Keep a needle roller on its crank pin in a pallet shuttle's lift.

The pin is 17 in diameter and ends 0.5 short of the roller's outer face. It has an M6 thread, 13 deep, in its end. The roller is 17 x 40 x 21; its still inner part, with its side washer, reaches out to 32, and only the outer ring turns. A collar behind the roller takes the thrust the other way.

As the lifting bar shifts sideways it can drag the roller along the pin with up to 0.8 kN. The roller goes on last, from outside, so this part must come off with a hexagon key. Nothing limits its size outward within 25 mm. Four per shuttle, 1,200 a year, dry indoor use.

Because the pin stops 0.5 mm short, a plain disc held by one central screw clamps the roller's inner part against the collar. The outer ring stays free.

The disc is 26 mm across. That covers the 17 mm bore by 4.5 mm all round, yet stays inside the 32 mm side washer and away from the turning ring. Its chamfered rim leaves a face 25 mm across, so the 0.8 kN of drag spreads over π/4 × (25² - 17²) = 264 mm², or 3.0 MPa.

An M6 countersunk screw lies flush in it. Its cone is 3.7 mm deep, so 5 mm of thickness leaves a short straight hole below. An M6 x 16 screw then has 10.5 mm in the pin's thread.

It is turned from free-cutting steel bar, countersunk and parted off, with its rims chamfered by 0.5 mm.

The part in OpenSCAD (millimetres):

```openscad
// Roller washer.

$fn = 96;

clear = 6.6;
sunk_head = 2.24;  // ISO 10642, times the thread

outside = 26;
thickness = 5;
screw = 6;
chamfer = 0.5;

eps = 0.01;

// Seat of an ISO 10642 head, down from z = 0.
module countersunk(size, depth) {
    top = sunk_head * size / 2;
    sink = top - size / 2;
    translate([0, 0, -depth - eps])
        cylinder(d = clear, h = depth + 2 * eps);
    translate([0, 0, -sink])
        cylinder(r1 = size / 2, r2 = top + eps, h = sink + eps);
}

difference() {
    rotate_extrude()
        polygon([
            [0, 0],
            [outside / 2 - chamfer, 0],
            [outside / 2, chamfer],
            [outside / 2, thickness - chamfer],
            [outside / 2 - chamfer, thickness],
            [0, thickness]
        ]);
    translate([0, 0, thickness])
        countersunk(screw, thickness);
}
```
